Here is the turning outer shell of a mower's hub motor, which also carries the wheel. Datum: its open inner mouth, on the axis; measure outward.

Inside, a 111.9 mm magnet ring sits from 7 to 27 mm, 0.6 mm from the fixed stator. The windings end at 29 mm, 47 mm in radius; inside them, between 12 and 33 mm radius, the stator leaves a hollow from 20 mm outward. A 28 x 8 mm ball bearing sits from 31 to 39 mm; the fixed axle ends with it. The cover enters the mouth by 5.5 mm, held by six M4 screws on 63.5 mm radius, from 0 degrees.

The wheel's 3.5 mm web seats at 41 mm, with a 36.4 mm centre hole and four M5 screws on 25 mm radius, from 45 degrees. The wheel leaves 66 mm radius free (90 near the mouth); its clips, on 50 mm radius, reach in to 37 mm.

Peak torque 8 N m, knocks of 200 N, hosing. 100,000 a year.

A thin bell with bosses, in these numbers and with heat to shed, is a die casting in A380. With so little air gap, the cast surface isn't true enough for the seats. Mouth, magnet bore and bearing seat are bored in one chucking, so they share one axis.

The magnet bore is 112 mm and ends in a shoulder at 27 mm that sets the ring's place. The bearing's outer ring turns with the housing while the load stands still, so it would creep in a loose seat; at 27.98 mm it is a press fit.

The closed outer end needs no seal, and its 36.1 mm rim centres the wheel. Peak torque puts 8 N m / 25 mm / 4 = 80 N on each wheel screw. Bosses for their threads reach into the hollow inside the windings.

The 3 mm wall steps back beyond 36 mm radius, clear of the clips. Six ears outside the bore take the cover's screws.

The part in build123d (millimetres):

```python
"""Motor housing, about its axis: z points outward, and the mouth lies at z = -29."""

from math import atan2, cos, radians, sin, tan
from build123d import *

FRAME_WALL = 3.5  # the wheel's web
DRAFT = tan(radians(1))
WEB_U = 12
WHEEL_SCREW_R = 25
CAP_TURN = 45
OUTER_BEARING_U = 2
MAGNET_R, MAGNET_U, MOUTH_U, HOUSING_R = 56, (-22, -2), -29, 59
EAR_R = 63.5
EARS = 6


def polar(r, angle, *z):
    return (r * cos(radians(angle)), r * sin(radians(angle)), *z)


def outline(corners, inset=0.0, z=0.0):
    """A closed outline through corners (x, y, radius), drawn in by inset."""
    pts = [Vector(c[0], c[1], z) for c in corners]
    hand = 1 if sum(a.cross(b).Z for a, b in zip(pts, pts[1:] + pts[:1])) > 0 else -1
    edges, ends = [], []
    for i, p in enumerate(pts):
        a, b = (p - pts[i - 1]).normalized(), (pts[(i + 1) % len(pts)] - p).normalized()
        na, nb = Vector(-a.Y, a.X) * hand, Vector(-b.Y, b.X) * hand
        p += (na + nb) * (inset / (1 + na.dot(nb)))
        turn, r = atan2(a.cross(b).Z, a.dot(b)), corners[i][2] if len(corners[i]) > 2 else 0
        r = r and max(r - inset * (1 if turn * hand > 0 else -1), 0.4)
        reach = r * tan(abs(turn) / 2)
        ends.append((p - a * reach, p + (b - a).normalized() * r * (1 / cos(turn / 2) - 1) if r else None, p + b * reach))
    for (first, middle, last), following in zip(ends, ends[1:] + ends[:1]):
        edges += [Edge.make_three_point_arc(first, middle, last)] if middle is not None else []
        edges.append(Edge.make_line(last, following[0]))
    return Wire(edges)


def stepped(corners, levels, at=Plane.XY):
    """A solid through an outline at levels (height, inset)."""
    return Solid.make_loft([at * outline(corners, inset, z) for z, inset in levels], ruled=True)


def drafted(corners, z0, z1, inset=0.0, at=Plane.XY, draft=DRAFT):
    """A solid from the outline at z0 to z1, where it is smaller by the draft."""
    return stepped(corners, [(z0, inset), (z1, inset + abs(z1 - z0) * draft)], at)


def peg(at, way, length, d, end_d=None):
    """A round post or hole from at along way, tapering to end_d."""
    plane = Plane(at, z_dir=way)
    return Solid.make_cylinder(d / 2, length, plane) if end_d in (None, d) else Solid.make_cone(d / 2, end_d / 2, length, plane)


def turned(profile, at=Plane.XY):
    """A profile of corners (r, z, radius) revolved about z."""
    return at * Solid.revolve(Face(Plane.XZ * outline(profile)), 360, Axis.Z)


UP = (0, 0, 1)
DOWN = (0, 0, -1)
WHEEL_SCREWS = [polar(WHEEL_SCREW_R, 90 * k + CAP_TURN) for k in range(4)]
WEB_TOP = WEB_U + FRAME_WALL
EAR_AT = [polar(EAR_R, 360 / EARS * k) for k in range(EARS)]
EAR = [(HOUSING_R - 1.5, -4.4, 0), (EAR_R + 4.3, -4.4, 4.3), (EAR_R + 4.3, 4.4, 4.3), (HOUSING_R - 1.5, 4.4, 0)]
BEARING_6001 = (12, 28, 8, 17.1)
AXLE_TIP = OUTER_BEARING_U + BEARING_6001[2]
HOUSING_SEAT_D = BEARING_6001[1] - 0.02  # N7, since the outer rings turn
WHEEL_TAP = (7.9, 10)  # M5: thread and drill depths


def housing_casting(stock):
    """The rotor housing; with stock, as it is cast."""
    bore, mouth, seat = MAGNET_R - stock, MOUTH_U - stock, HOUSING_SEAT_D / 2 - stock
    lead, draw = 0.5 * (not stock), 0.025 * bool(stock)
    with BuildPart() as housing:
        add(turned([(0, WEB_TOP), (17.4, WEB_TOP), (18, WEB_TOP - 0.6), (18.05, WEB_U), (31, WEB_U, 1), (36, 6, 1.5), (HOUSING_R - 0.2, 6, 3), (HOUSING_R + 0.5, mouth), (bore + lead + 0.3 * bool(stock), mouth),
                    (bore + 0.3 * bool(stock) - draw * 0.5, mouth + 0.5), (bore + 0.3 * bool(stock) - draw * 27, MAGNET_U[1] - stock), (MAGNET_R - 1.6, MAGNET_U[1] - stock), (MAGNET_R - 2, 3, 1.5), (34.5, 3, 1.5), (29.5, WEB_U - 3, 1),
                    (17.8, WEB_U - 3, 1), (17.3, OUTER_BEARING_U), (seat + lead, OUTER_BEARING_U), (seat - draw, OUTER_BEARING_U + 0.5), (seat - draw * 14, AXLE_TIP - stock), (12.2, AXLE_TIP - stock), (12, WEB_U), (0, WEB_U)]))
        with PolarLocations(0, EARS):
            add(drafted(EAR, mouth, MOUTH_U + 7, draft=2 * DRAFT))
        add([peg((x, y, WEB_U - 1), DOWN, 11.5, 9.4, 8.4) for x, y in WHEEL_SCREWS])
        if stock:
            add([peg((x, y, WEB_U), DOWN, 8.5, 3.6, 2.8) for x, y in WHEEL_SCREWS], mode=Mode.SUBTRACT)
    return housing.part


with BuildPart() as housing:
    add(housing_casting(0))
    add([peg((x, y, MOUTH_U), UP, 8, 4) for x, y in EAR_AT], mode=Mode.SUBTRACT)
    add([hole for x, y in WHEEL_SCREWS for hole in (peg((x, y, WEB_U), DOWN, WHEEL_TAP[0], 5), peg((x, y, WEB_U), DOWN, WHEEL_TAP[1], 4.2))], mode=Mode.SUBTRACT)

result = housing.part
```
